A spring balancer pulls on a robot's lower arm through a rod. This part joins the rod to a bearing on the arm's crank pin.

Datum: the bearing's centre, with its axis crosswise to the rod.
- Spherical roller bearing, 90 mm outside and 28 mm wide.
- The rod's 50 mm shank ends 100 mm from the datum. An M30 × 2 stud, 38 mm long, goes on from there toward the bearing.
- The arm's milled face is 31 mm to one side of the datum. The rough casting round it, which the eye's rim and neck pass over, comes as near as 26 mm. A 60 mm spacer runs from the milled face to the bearing's inner ring.
- On the other side the pin's 60 mm head reaches 23 mm out and should not stand proud.
- Pull: 21 to 43 kN, changing with every move. The rod must not unscrew.
- Lint and dust; 300 a year.

Ductile iron, sand-cast from a flat-backed pattern, gives the eye and its neck in one piece with smooth radii between them, which suits a pull that varies with every move.

The body is 48 mm thick, so it clears the arm's milled face by 7 mm, but the rough casting round that face by only 2 mm. An arm whose casting stands higher there must be ground back to 26 mm from the datum before the eye goes on. The bearing is pressed in from the outer side against a 10 mm lip. The lip's bore of about 79 mm lets the 60 mm spacer through. The seat is 38 mm deep, 10 mm more than the bearing, so the pin's head lies inside it.

The eye is 124 mm wide, which leaves about 16 mm of iron beside the bearing. The two sides together bear 43,000 / 1,680 = 26 MPa on average.

The neck is 64 mm wide and tapped 42 mm deep, so the shank's shoulder seats on its milled face before the stud bottoms. An M8 set screw from the side locks the thread.

The model, in CadQuery:

```python
"""Rod eye."""

import math
import cadquery as cq

STOCK = 4  # machining stock on castings
DRAFT = math.tan(math.radians(1.5))
FIRM = 0.05

BEARINGS = {"22210": (50, 90, 28)}  # bore, outside, width
ROD_THREAD = 30
ROD_PITCH = 2
EYE_NECK = 100
EYE_T, EYE_BEARING_Z = 48, -BEARINGS["22210"][2] / 2
EYE_SET_SCREW = (8, 16)


def outline(z, by=0):
    """The outline of the eye at a height, moved inward."""
    turn = 90 - math.degrees(math.atan2(32, 30))  # from the neck's side to the flank
    bend = math.tan(math.radians(turn / 2))
    # centre, radius, start and end angle
    right = [
        (52, -62 - 20 * bend, 20 + by, 180, 180 - turn),
        (12, -30 + 50 * bend, 50 - by, -turn, 0),
        (1, 1, 61 - by, 0, 90),
    ]
    left = [(-x, y, r, 180 - b, 180 - a) for x, y, r, a, b in reversed(right)]

    end = -EYE_NECK - STOCK + by
    wire = cq.Workplane("XY", origin=(0, 0, z)).moveTo(-32 + by, end).lineTo(32 - by, end)
    for x, y, r, a, b in right + left:
        first, middle, last = (
            (x + r * math.cos(math.radians(t)), y + r * math.sin(math.radians(t)))
            for t in (a, (a + b) / 2, b)
        )
        wire = wire.lineTo(*first).threePointArc(middle, last)
    return wire.close().val()


def revolved(profile):
    """A solid of revolution about Z, through corners (diameter, height)."""
    return (
        cq.Workplane("XZ")
        .polyline([(d / 2, z) for d, z in profile])
        .close()
        .revolve(360, (0, 0), (0, 1))
    )


def eye_casting():
    top, bottom = EYE_T / 2, -EYE_T / 2 - 2
    height = top - bottom
    eye = cq.Solid.makeLoft([outline(bottom), outline(top, height * DRAFT)], True)
    core = revolved([(0, top), (78 + 4 * DRAFT * height, top), (78, bottom), (0, bottom)])
    return cq.Workplane(obj=eye).cut(core)


casting = eye_casting()

# flats on the underside and on the end of the neck
underside = cq.Workplane("XY", origin=(0, -25, -EYE_T / 2)).rect(150, 230).extrude(-STOCK - 1)
neck_end = cq.Workplane("XZ", origin=(0, -EYE_NECK, 0)).rect(140, 80).extrude(STOCK + 3)

# bearing seat with a lead-in
seat_d = BEARINGS["22210"][1] - FIRM
face_z = EYE_T / 2
seat = revolved([
    (0, face_z + 1.5),
    (seat_d + 1.6, face_z + 1.5),
    (seat_d + 1.6, face_z),
    (seat_d, face_z - 0.8),
    (seat_d, EYE_BEARING_Z),
    (0, EYE_BEARING_Z),
])

# rod thread, with its flat-bottomed tapping hole
neck = cq.Workplane("XZ", origin=(0, -EYE_NECK, 0))
rod_hole = (
    neck.circle(ROD_THREAD / 2).extrude(-42)
    .union(neck.circle((ROD_THREAD - ROD_PITCH) / 2).extrude(-42 - 3 * ROD_PITCH))
)

# set screw that locks the rod
set_screw = (
    cq.Workplane("YZ", origin=(ROD_THREAD / 2 + EYE_SET_SCREW[1] + 1, 20 - EYE_NECK, 0))
    .circle(EYE_SET_SCREW[0] / 2)
    .extrude(-EYE_SET_SCREW[1] - 2)
)

result = (
    casting
    .cut(underside)
    .cut(neck_end)
    .cut(seat)
    .cut(rod_hole)
    .cut(set_screw)
)
```
